This is the centre section of a micro servo's case, 300,000 a year; sizes are in mm from the centre of the case's underside, x pointing away from the cable. Covers meet it at z 4.3 and 10.4 on a 13.5×6.2 outline; the upper one's mouth is 4.1 wide from x -3.4 to 5.7, its far corners cut off by 1, and widens to 4.8 rounds about the axes of potentiometer and pin; 0.8 screws pass at (-5.9, 2.25) and (5.9, -2.25), and the lower cover has 0.9 sockets at the other two corners, a board with its top at z 2.05, 1.25 wells at (-0.5, ±1.8) that reach down to the board, and a 2 wide slot where three 0.6 wires leave down a 26° ramp from x -4.75, z 0.95. It carries a 4×7 motor, front at (2.22, -0.34, 10), with a 2.2 hub above; a potentiometer 4 across, 3.75 over its flat, 2.4 high, top at (-3.4, 0, 10.4), with three wired lugs below, pushed down with 5 N; and a 0.5×6.5 gear pin, top at (-0.58, 0, 15.5), whose lowest gear starts at z 10.9 and has a 0.4 gate scar underneath, 0.85 from its axis.

Gears load from above and wiring from below, so one ABS moulding carries a deck between them. The cavity forms the deck and the seats of pin and potentiometer; the core forms the motor's sleeve and the wiring well.

Three crush ribs centre the motor and four the potentiometer, each biting 0.04 mm, which takes up the 0.06 mm of play in their seats. The potentiometer stands on a 1 mm floor that takes the 5 N; a 2.8 mm window lets its lugs through. Its flat faces the pin, fixes its angle and leaves 0.8 mm of wall between them.

The pin's seat is 1.9 mm deep and 0.500 mm wide, the pin's own size. The bore is moulded to ±0.005 mm, so the tightest strains 1%, about ABS's limit before crazing; a seat 0.005 mm under size would reach 2% and craze. The loosest leaves the pin 0.005 mm of play. It needs no press, since the upper cover shuts it in. A 0.1 mm collar round it carries the first gear.

Two 0.8 mm dowels locate the lower cover, and two posts keep the board down. A hood hangs into the slot and squeezes the wires by 0.05 mm against the ramp.

The part in CadQuery (millimetres):

```python
"""Middle body."""

import math
import cadquery as cq

LENGTH = 13.5
WIDTH = 6.2
CORNER_R = 1.1
LOWER_SEAM, UPPER_SEAM = 4.3, 10.4
EDGE_BREAK, LEAD_IN = 0.06, 0.15
DRAFT = 0.6
WALL = 1.05
FLOOR = 0.95
DECK = 10.8
ROOM_CHAMFER, ROOM_R = 1, 0.3
SPIGOT_PLAY = 0.02  # a side
HOOD_WIDE, HOOD_PROUD, HOOD_LOW, HOOD_HIGH = 2.8, 0.6, 0.6, 4.05
HOOD_X = -LENGTH / 2 - HOOD_PROUD
HOOD_LIP, HOOD_SLOT_WIDE, HOOD_SLOT_DEEP = 0.35, 1.8, 0.25
HOOD_BACK, HOOD_PLAY = -5.8, 0.03
CHANNEL_WIDE, LEAD_PINCH = 2, 0.05  # hood and ramp squeeze the lead by this much, which takes a pull off its pads
RAMP_X = -4.75
RAMP_ANGLE = 26
CORNER_X, CORNER_Y = 5.9, 2.25
UPPER_SCREW_AT, LOWER_SCREW_AT = (-CORNER_X, CORNER_Y), (CORNER_X, -CORNER_Y)
DOWELS_AT = [(CORNER_X, CORNER_Y), (-CORNER_X, -CORNER_Y)]
DOWEL_D = 0.8
DOWEL_LONG = 0.8
CLEARANCE_D = 0.85
CENTRES = 2.82  # of every stage
FACES = [0.55, 0.55, 0.75, 1.35]
WEB_THICK = 0.7
WHEEL_GAP = 0.15
END_PLAY = 0.05
COLLAR_D = 1.1
COLLAR_HIGH = 0.1
BORE_CHAMFER = 0.04
THICKNESSES = [WEB_THICK, WEB_THICK, FACES[2]]
LEVELS = [DECK + COLLAR_HIGH + sum(THICKNESSES[:k]) + k * WHEEL_GAP for k in range(4)]  # undersides of the wheels
GEAR_ROOM_R = 2.4  # of the top cover's hollow about the potentiometer's and the pin's axes, which the deck fits into
OUTPUT_AT = (-3.4, 0)
PIN_AT = (OUTPUT_AT[0] + CENTRES, 0)
MOTOR_BEARING = -7  # the motor's direction from the pin, in degrees from +x
MOTOR_AT = (PIN_AT[0] + CENTRES * math.cos(math.radians(MOTOR_BEARING)), CENTRES * math.sin(math.radians(MOTOR_BEARING)))
PIN_D, PIN_LONG, PIN_TOP = 0.5, 6.5, 15.5  # shut in between the deck and the top cover
SEAT_PLAY, RIB_GRIP, RIB_D = 0.06, 0.08, 0.4  # motor and potentiometer are centred and gripped by crush ribs
GATE_GROOVE = (4.5, 2.3, 0.3)
MOTOR_D = 4
MOTOR_FRONT = 10
MOTOR_SEAT_LONG = 3.5
MOTOR_RIBS = (60, 180, 300)  # degrees from +x
HUB_D = 2.2
HUB_PLAY = 0.9
POCKET_X, POCKET_TOP = 3.7, 9.5  # the middle body is cored out beyond the motor, where the motor's wires loop
POT_D, POT_FLAT, POT_HIGH, POT_TOP = 4, 3.75, 2.4, 10.4
POT_RIBS = (45, 135, 225, 315)  # degrees from +x
POT_FLOOR, POT_WINDOW_D, WELL_D = 1, 2.8, 4.2  # the lugs pass through the floor; their wires coil in the well under it
BOARD_THICK = 0.4
BOARD_Z = 1.65
BOARD_TOP = BOARD_Z + BOARD_THICK
POST_D, POSTS_AT = 1.15, [(-0.5, 1.8), (-0.5, -1.8)]  # keep it down on its shelf
LEAD_D = 0.6


def polar(radius, degrees):
    return radius * math.cos(math.radians(degrees)), radius * math.sin(math.radians(degrees))


def level(z, at=(0, 0)):
    return cq.Workplane("XY", origin=(*at, z))


def ramp(x, over=0):
    """A point (x, z) on the lead's ramp, or so far over it, measured square to it."""
    slope = math.radians(RAMP_ANGLE)
    return x, FLOOR + (x - RAMP_X) * math.tan(slope) + over / math.cos(slope)


def rounded(length, width, radius):
    return cq.Sketch().rect(length, width).vertices().fillet(radius).reset()


def octagon(inset):
    """The room inside the walls, its corners cut off for screws and dowels."""
    return (
        cq.Sketch()
        .rect(LENGTH - 2 * WALL - 2 * inset, WIDTH - 2 * WALL - 2 * inset)
        .vertices()
        .chamfer(ROOM_CHAMFER - inset * (2 - math.sqrt(2)))
        .reset()
        .vertices()
        .fillet(ROOM_R)
        .reset()
    )


def flatted(d, across):
    """A round with one flat, on +x."""
    return cq.Sketch().circle(d / 2).push([(across, 0)]).rect(d, d, mode="s").reset()


def crush_ribs(d, angles):
    """Round ribs that stand into a seat and grip a body of diameter d."""
    return cq.Sketch().push([polar((d - RIB_GRIP + RIB_D) / 2, angle) for angle in angles]).circle(RIB_D / 2).reset()


def middle_body_room():
    """All that is hollow from the middle body's underside."""
    sleeve_r, hub_r = (MOTOR_D + SEAT_PLAY) / 2, (HUB_D + HUB_PLAY) / 2
    room = (
        level(LOWER_SEAM)
        .placeSketch(octagon(0))
        .extrude(POCKET_TOP - LOWER_SEAM, taper=DRAFT)
        .intersect(level(0, (POCKET_X, 0)).box(LENGTH, WIDTH, DECK, centered=(False, True, False)))
    )
    sleeve = (  # the motor's sleeve, and the pinion's way through the deck
        cq.Workplane("XZ", origin=(*MOTOR_AT, LOWER_SEAM))
        .polyline([
            (0, 0),
            (sleeve_r + END_PLAY, 0),
            (sleeve_r, MOTOR_FRONT - MOTOR_SEAT_LONG - LOWER_SEAM),
            (sleeve_r, MOTOR_FRONT - LOWER_SEAM),
            (hub_r, MOTOR_FRONT - LOWER_SEAM),
            (hub_r, DECK - LOWER_SEAM),
            (0, DECK - LOWER_SEAM),
        ])
        .close()
        .revolve(360, (0, 0), (0, 1))
    )
    opening = (  # the deck is open toward the near wall, where a bridge wouldn't fill
        level(MOTOR_FRONT, MOTOR_AT)
        .circle(sleeve_r)
        .extrude(DECK - MOTOR_FRONT)
        .intersect(
            level(MOTOR_FRONT, (MOTOR_AT[0], MOTOR_AT[1] - MOTOR_D))
            .box(2 * hub_r, MOTOR_D, DECK - MOTOR_FRONT, centered=(True, False, False))
        )
    )
    ribs = level(MOTOR_FRONT, MOTOR_AT).placeSketch(crush_ribs(MOTOR_D, MOTOR_RIBS)).extrude(-MOTOR_SEAT_LONG)
    # the well under the potentiometer, and the window in its floor
    well = level(LOWER_SEAM, OUTPUT_AT).circle(WELL_D / 2).extrude(POT_TOP - POT_HIGH - POT_FLOOR - LOWER_SEAM, taper=2 * DRAFT)
    window = level(POT_TOP - POT_HIGH, OUTPUT_AT).circle(POT_WINDOW_D / 2).extrude(-POT_FLOOR)
    screws = (
        level(LOWER_SEAM)
        .pushPoints([UPPER_SCREW_AT, LOWER_SCREW_AT])
        .circle(CLEARANCE_D / 2)
        .extrude(UPPER_SEAM - LOWER_SEAM)
    )
    return room.union(sleeve).union(opening).cut(ribs).union(well).union(window).union(screws)


def pot_seat():
    """The potentiometer's pocket in the deck, whose flat lets it in one way only."""
    floor = POT_TOP - POT_HIGH
    ribs = level(floor, OUTPUT_AT).placeSketch(crush_ribs(POT_D, POT_RIBS)).extrude(POT_HIGH - LEAD_IN)
    return (
        level(floor, OUTPUT_AT)
        .placeSketch(flatted(POT_D + SEAT_PLAY, POT_FLAT + SEAT_PLAY))
        .extrude(DECK - floor)
        .cut(ribs)
    )


def hood():
    """A plate outside the wall, and behind it a tongue whose foot presses the lead onto the bottom cover's ramp."""
    parting, pinch = LOWER_SEAM + EDGE_BREAK, LEAD_D - LEAD_PINCH
    plate = (
        level(parting, (HOOD_X + (HOOD_PROUD - HOOD_PLAY) / 2, 0))
        .placeSketch(rounded(HOOD_PROUD - HOOD_PLAY, HOOD_WIDE, 0.1))
        .extrude(HOOD_LOW - parting, taper=DRAFT)
    )
    tongue = (
        level(parting, ((HOOD_X + HOOD_LIP + HOOD_BACK) / 2, 0))
        .rect(HOOD_BACK - HOOD_X - HOOD_LIP, CHANNEL_WIDE - 2 * HOOD_PLAY)
        .extrude(HOOD_LOW - parting, taper=DRAFT)
    )
    above = level(HOOD_HIGH, (-LENGTH / 2 - 2 * HOOD_PROUD, 0)).box(2 * HOOD_PROUD, WIDTH, 1, centered=(False, True, False))
    slot = (
        level(HOOD_HIGH - HOOD_SLOT_DEEP, (HOOD_X + HOOD_LIP, 0))
        .box(HOOD_PROUD - HOOD_LIP, HOOD_SLOT_WIDE, HOOD_SLOT_DEEP, centered=(False, True, False))
    )
    lead_way = (
        cq.Workplane("XZ")
        .polyline([(HOOD_X, 0), (HOOD_BACK, 0), ramp(HOOD_BACK, pinch), ramp(HOOD_X, pinch)])
        .close()
        .extrude(HOOD_WIDE, both=True)
    )
    return plate.union(tongue).cut(above).cut(slot).cut(lead_way)


def gear_deck():
    """The gear deck is the top cover's spigot."""
    high = DECK - UPPER_SEAM
    return (
        level(UPPER_SEAM)
        .placeSketch(octagon(SPIGOT_PLAY))
        .extrude(high)
        .intersect(level(UPPER_SEAM, OUTPUT_AT).box(LENGTH, WIDTH, high, centered=(False, True, False)))
        .moveTo(*OUTPUT_AT)
        .circle(GEAR_ROOM_R - SPIGOT_PLAY)
        .extrude(high)
        .moveTo(*PIN_AT)
        .circle(GEAR_ROOM_R - SPIGOT_PLAY)
        .extrude(high)
        .faces(">Z")
        .edges()
        .chamfer(LEAD_IN)
    )


def pegs(d, long, points):
    """Round pegs that hang from the lower seam."""
    return level(LOWER_SEAM).pushPoints(points).circle(d / 2).extrude(-long).faces("<Z").edges().chamfer(LEAD_IN)


body = (
    level(LOWER_SEAM)
    .placeSketch(rounded(LENGTH, WIDTH, CORNER_R))
    .extrude(UPPER_SEAM - LOWER_SEAM, taper=DRAFT)
    .faces("<Z")
    .edges()
    .chamfer(EDGE_BREAK)
    .union(gear_deck())
)

# the first wheel runs on this collar
groove_floor = level(DECK - GATE_GROOVE[2], PIN_AT)
body = body.cut(groove_floor.box(*GATE_GROOVE, centered=(True, True, False)))
body = body.union(
    level(DECK - GATE_GROOVE[2], PIN_AT).circle(COLLAR_D / 2).extrude(GATE_GROOVE[2] + COLLAR_HIGH)
)

# the pin stands on the floor of this seat, which has no grip, since ABS crazes beyond 1 % of strain
body = (
    body.copyWorkplane(level(LEVELS[0]))
    .pushPoints([PIN_AT])
    .cskHole(PIN_D, PIN_D + 2 * BORE_CHAMFER, 60, depth=LEVELS[0] - PIN_TOP + PIN_LONG)
)

body = (
    body.union(pegs(DOWEL_D, DOWEL_LONG, DOWELS_AT))
    .union(pegs(POST_D, LOWER_SEAM - BOARD_TOP - END_PLAY, POSTS_AT))
    .union(hood())
    .cut(middle_body_room())
    .cut(pot_seat())
)

result = body
```
